- Guard over the swinging jaws of a pneumatic gripper; keeps hands and knocks off the mechanism. Datum: centre of its rim, z up.
- Sits on a frame of 51 × 38 mm with crowned narrow faces. In the middle of each narrow side the frame has a tab, 6.2 mm wide, from x ±23.5 outward and up to z 5, which closes the jaw's opening under the hub.
- Two jaw hubs, 25 mm across and 6 thick, turn about x ±13, z 13. Their necks, also 6 thick, swing from upright to level outward.
- Between them a fork, 19 × 14 mm, rises to z 23.8.
- Two cheeks, together 44 × 28 mm, reach z 21.5; their ends are bevelled by 3 mm at the top and can locate the cap.
- The body's bore, 33 mm wide, has a groove 34.7 mm across from z −13 to −10.8. It can be reached between y 14 and 16.5, over 20 mm of width on each wide side.
- Must come off for service without tools for screws.
- 3,000 a year, 5 to 60 °C, greasy inside.

A domed shell with snap hooks is a moulding, and glass-filled PA6 keeps it stiff at a 1.8 mm wall. The crown is 27.5 mm high, which clears the fork at the top of its stroke. Around the hubs the inside of the roof is cut back to leave 0.4 mm.

Each jaw gets a slot 6.5 mm wide, open from the rim up through the roof. The cap therefore drops over open jaws, whose 6 mm necks pass up the slots.

Four clips run down from ribs in the wide walls into the body's groove. They are 1.5 mm thick, with 0.7 mm barbs. The barb's upper face slopes, which takes up the height tolerances and lets the cap go under a firm pull. The barbs are undercut, so the mould needs two slides.

Clips alone would let the shell shift against the hubs. Four thin ribs in the narrow walls centre it on the cheek ends with 0.15 mm of play, led in by the bevels.

The model, in CadQuery:

```python
"""Cap."""

import math
import cadquery as cq

WIDTH = 51  # over the crowned narrow faces
FACE_WIDTH = 48  # of the flat wide faces
DEPTH = 38
CORNER_R = 0.9
BODY_H = 65
PLATE_H = 5
CAP_Z = BODY_H + PLATE_H
CROWN_SAG = (WIDTH - FACE_WIDTH) / 2
CROWN_R = (DEPTH**2 / 4 + CROWN_SAG**2) / (2 * CROWN_SAG)
PIVOT_X = 13
PIVOT_Z = 83
HUB_R = 12.5
CHEEK_W = 44
CHEEK_H = 26.5
CHEEK_BEVEL = 3
PLATE_DRAFT = 0.5
CAP_H = 27.5
CAP_ROOF_R = 65
CAP_DRAFT = 0.7
CAP_WALL = 1.8
SHOULDER_CUT = (2.2, 0.45)  # taken off the roof's edge at the hubs, and at the corners
SHOULDER_BLEND = (7, 1.6)
JAW_SLOT_W = 6.5  # 0.3 wider than the tab, so that hub and tab stay free within the scatter of the mouldings
JAW_SLOT_END = 9.8
HUB_PLAY = 0.4  # under the roof
CAP_RIB_Y, CAP_RIB_W, CAP_RIB_Z = 6, 0.9, 1  # four ribs in the narrow walls; their feet stand clear of the flange under the cheeks, which is level with the rim
CAP_PLAY = 0.15  # between each rib and the end of its cheek
CLIP_X, CLIP_W, CLIP_T = 2, 1.5, 1.5  # four clips hook into a groove of the body
CLIP_Y, CLIP_ROOT_R, BARB = 16.2, 0.6, 0.7
CLIP_GROOVE_Z = 57
CLIP_GROOVE_W = 2.2
BARB_RETURN, BARB_LAND, BARB_RAMP = 0.3, 0.3, 1.3  # the return slope takes up the height tolerances of frame and cap, and lets go under a pull
BARB_Z = CLIP_GROOVE_Z + CLIP_GROOVE_W - 0.1 - CAP_Z
CLIP_TIP_Z = BARB_Z - BARB_RETURN - BARB_LAND - BARB_RAMP
SIDES = (-1, 1)


def slope(degrees):
    return math.tan(math.radians(degrees))


def crown_x(y):
    """Half the body's width at y."""
    return WIDTH / 2 - CROWN_R + math.sqrt(CROWN_R**2 - y**2)


def cap_section(y, wall):
    """The cap across x at y: leaning sides, a roof that is part of a sphere, and between them shoulders that are round about the pivots."""
    inner = 1 - wall / SHOULDER_BLEND[0]
    cut, blend = (inner * (mid + (end - mid) * (2 * y / DEPTH) ** 2) for mid, end in (SHOULDER_CUT, SHOULDER_BLEND))
    foot, pivot, centre = cq.Vector(crown_x(y) - wall, 0), cq.Vector(PIVOT_X, PIVOT_Z - CAP_Z), cq.Vector(0, CAP_H - CAP_ROOF_R)
    roof = math.sqrt((CAP_ROOF_R - wall) ** 2 - y**2)
    up = cq.Vector(-slope(CAP_DRAFT), 1).normalized()
    out = cq.Vector(up.y, -up.x)

    def meet(start, middle, radius):
        """Where a line up the side, from start, leaves a circle."""
        return start + up * (math.sqrt(radius**2 - (start - middle).dot(out) ** 2) - (start - middle).dot(up))

    # Centres of the two blends, each touching the shoulder from inside
    shoulder = (meet(foot, centre, roof) - pivot).Length - cut
    low = meet(foot - out * blend, pivot, shoulder - blend)
    apart = (pivot - centre).Length
    turn = math.acos((apart**2 + (roof - blend) ** 2 - (shoulder - blend) ** 2) / (2 * apart * (roof - blend)))
    angle = math.atan2(pivot.y - centre.y, pivot.x - centre.x) - turn
    high = centre + cq.Vector(math.cos(angle), math.sin(angle)) * (roof - blend)
    points = [low + out * blend, low + (low - pivot).normalized() * blend, high + (high - pivot).normalized() * blend, high + (high - centre).normalized() * blend]
    arcs = [
        (start, middle + ((start + end) * 0.5 - middle).normalized() * radius, end)
        for start, end, middle, radius in zip(points, points[1:], (low, pivot, high), (blend, shoulder, blend))
    ]

    section = cq.Workplane("XZ", origin=(0, y, 0)).moveTo(foot.x, 0).lineTo(points[0].x, points[0].y)
    for start, mid, end in arcs:
        section = section.threePointArc((mid.x, mid.y), (end.x, end.y))
    section = section.threePointArc((0, centre.y + roof), (-points[-1].x, points[-1].y))
    for start, mid, end in reversed(arcs):
        section = section.threePointArc((-mid.x, mid.y), (-start.x, start.y))
    return section.lineTo(-foot.x, 0).close()


def cap_dome(wall=0.0):
    """The cap's solid shape; with wall, the room inside it."""
    half = DEPTH / 2 - wall
    top = half - 2 * CAP_H * slope(CAP_DRAFT)
    loft = cq.Solid.makeLoft([cap_section((half + 0.2) * k / 3, wall).val() for k in range(-3, 4)])
    between = (
        cq.Workplane("YZ", origin=(-WIDTH, 0, 0))
        .polyline([(-half, 0), (half, 0), (top, 2 * CAP_H), (-top, 2 * CAP_H)])
        .close()
        .extrude(2 * WIDTH)
    )
    return cq.Workplane(obj=loft).intersect(between).faces("<Y or >Y").edges("not <Z").fillet(CORNER_R)


def drafted_block(length, width):
    """A block as high as the cap that widens upward by the draft."""
    grow = 2 * CAP_H * slope(PLATE_DRAFT)
    return cq.Workplane().rect(length, width).workplane(offset=CAP_H).rect(length + grow, width + grow).loft()


def cap_slots():
    """The two slots that the jaws swing in; they open upward by the draft."""
    x = JAW_SLOT_END + WIDTH / 2 + CAP_H * slope(PLATE_DRAFT)
    left, right = (drafted_block(WIDTH, JAW_SLOT_W).translate((side * x, 0, 0)) for side in SIDES)
    return left.union(right)


def cap_reliefs():
    """Room for the hubs under the roof."""
    return (
        cq.Workplane("XZ", origin=(0, JAW_SLOT_W / 2, 0))
        .pushPoints([(side * PIVOT_X, PIVOT_Z - CAP_Z) for side in SIDES])
        .circle(HUB_R + HUB_PLAY)
        .extrude(JAW_SLOT_W)
        .intersect(cq.Workplane().box(2 * PIVOT_X, DEPTH, 2 * CAP_H))
    )


def cap_clips():
    """Four ribs that run on below the rim as clips, each with a barb; their tops lie in the roof."""
    tip, top = CLIP_TIP_Z, CAP_H - 3.6
    grow = (top - tip) * slope(PLATE_DRAFT)
    root_half = (CLIP_W + 0.1) / 2
    tip_half = root_half - (CAP_H - tip) * slope(PLATE_DRAFT)
    front_view = (
        cq.Workplane("XZ")
        .polyline([(CLIP_X - tip_half, tip), (CLIP_X + tip_half, tip), (CLIP_X + root_half, CAP_H), (CLIP_X - root_half, CAP_H)])
        .close()
        .extrude(-DEPTH)
    )
    return (
        cq.Workplane("YZ", origin=(-WIDTH / 2, 0, 0))
        .polyline([(CLIP_Y - CLIP_T, tip), (CLIP_Y - 0.1, tip), (CLIP_Y + BARB, tip + BARB_RAMP), (CLIP_Y + BARB, BARB_Z - BARB_RETURN), (CLIP_Y, BARB_Z),
                   (CLIP_Y, 0), (DEPTH / 2 - CAP_WALL / 2, 0), (DEPTH / 2 - CAP_WALL, top), (CLIP_Y - CLIP_T - grow, top + 0.6)])
        .close()
        .extrude(WIDTH)
        .edges(cq.selectors.NearestToPointSelector((0, CLIP_Y, 0)))
        .fillet(CLIP_ROOT_R)
        .intersect(front_view)
        .mirror("XZ", union=True)
        .mirror("YZ", union=True)
    )


def cap_ribs():
    """They centre the cap on the ends of the cheeks, whose bevels lead them in."""
    face = CHEEK_W / 2 + CAP_PLAY + (CHEEK_H - CHEEK_BEVEL - PLATE_H - CAP_RIB_Z) * slope(PLATE_DRAFT)
    mid_wall = cap_section(CAP_RIB_Y, CAP_WALL / 2).extrude(DEPTH)
    return (
        drafted_block(WIDTH - 2 * face, CAP_RIB_W)
        .translate((WIDTH / 2, -CAP_RIB_Y, CAP_RIB_Z))
        .intersect(mid_wall)
        .mirror("XZ", union=True)
        .mirror("YZ", union=True)
    )


skin, room, reliefs, slots, clips, ribs = cap_dome(), cap_dome(CAP_WALL), cap_reliefs(), cap_slots(), cap_clips(), cap_ribs()

result = skin.cut(room).cut(slots).cut(reliefs).union(clips).union(ribs)
```
